A light vehicle's front wheel is guided by two equal wishbones. Each is welded up from a pivot sleeve, two outer eyes and the piece to be designed here, which joins them.

- Datum: the sleeve's axis, and the middle of its length.
- Sleeve: 25 mm across, 112 mm long.
- Eyes: 25 mm across, 16.7 mm long, on a parallel axis 115 mm away. They begin 23.3 mm either side of the middle.
- A wheel carrier 44 mm wide swings between the eyes; it reaches 13 mm from their axis toward the sleeve.
- Worst load: braking pushes the eyes along their axis with 1,560 N. One eye may have to take it alone.
- The damper bears directly on the outer pivot, so nothing bends this piece out of the plane of the two axes. A bump pulls the eyes away from the sleeve with up to 2,850 N, shared between them.
- Wet and salty underside of the vehicle.
- 400 a year.

All the load lies in the plane of the two axes, so a flat plate does the job. I cut it by laser from 6 mm S235, which welds readily to sleeve and eyes, and needs no bending. Left bare, it would rust in the wet and salt, so the wishbone is painted once it is welded.

The plate tapers from 106 mm at the sleeve to 78 mm at the eyes. A notch 48.6 mm wide and 22 mm deep forms the fork. Its floor is 34.5 mm from the outer axis, which leaves the carrier 21 mm to swing.

The fork's arms are the critical place. Where the notch's 8 mm corner radius ends, an arm is 16.9 mm wide and the eye's axis 26.5 mm away. If one arm takes all 1,560 N, it sees 41 N·m on 286 mm³, or 145 MPa. Its half of the bump's pull adds about 20, which still stays below 235.

A window with rounded corners lightens the middle. It leaves legs about 19 mm wide at the sides and a 16 mm bridge behind the notch.

The part in FreeCAD (millimetres):

```python
"""Wishbone web."""

import math

import FreeCAD as App
import Part
from FreeCAD import Vector

TUBE = 40
RAIL_Y = 100
TAB_REACH = 18
CARRIER_Y = 253
WISHBONE_Y, WISHBONE_W, FORK_W, EYE_L = RAIL_Y + TUBE / 2 + TAB_REACH, 112, 46.6, 16.7
WISHBONE_L = CARRIER_Y - WISHBONE_Y


def outline(z, points):
    """A closed face through corners (x, y) or (x, y, radius)."""
    corners = [Vector(p[0], p[1], z) for p in points]
    bends = []
    for i, (x, y, *radius) in enumerate(points):
        corner = corners[i]
        if not radius:
            bends.append([corner])
            continue
        r = radius[0]
        back = (corners[i - 1] - corner).normalize()
        ahead = (corners[(i + 1) % len(corners)] - corner).normalize()
        half_angle = back.getAngle(ahead) / 2
        reach = r / math.tan(half_angle)
        middle = corner + (back + ahead).normalize() * (r / math.sin(half_angle) - r)
        bends.append([corner + back * reach, middle, corner + ahead * reach])
    edges = []
    for i, bend in enumerate(bends):
        edges.append(Part.LineSegment(bends[i - 1][-1], bend[0]).toShape())
        if len(bend) == 3:
            edges.append(Part.Arc(*bend).toShape())
    return Part.Face(Part.Wire(edges))


def prism(start, end, points):
    """An outline extruded along z."""
    return outline(start, points).extrude(Vector(0, 0, end - start))


SLEEVE_D = 25

root, tip, fork = SLEEVE_D / 2, WISHBONE_L - SLEEVE_D / 2, FORK_W / 2 + 1
half = [(WISHBONE_W / 2 - 3, root), (fork + EYE_L - 2, tip), (fork, tip), (fork, tip - 22, 8)]
web = prism(-3, 3, half + [(-p[0], *p[1:]) for p in half[::-1]])
web = web.cut(prism(-3, 3, [(-32, root + 14, 8), (32, root + 14, 8), (26, tip - 38, 8), (-26, tip - 38, 8)]))

result = web
Part.show(result)
```
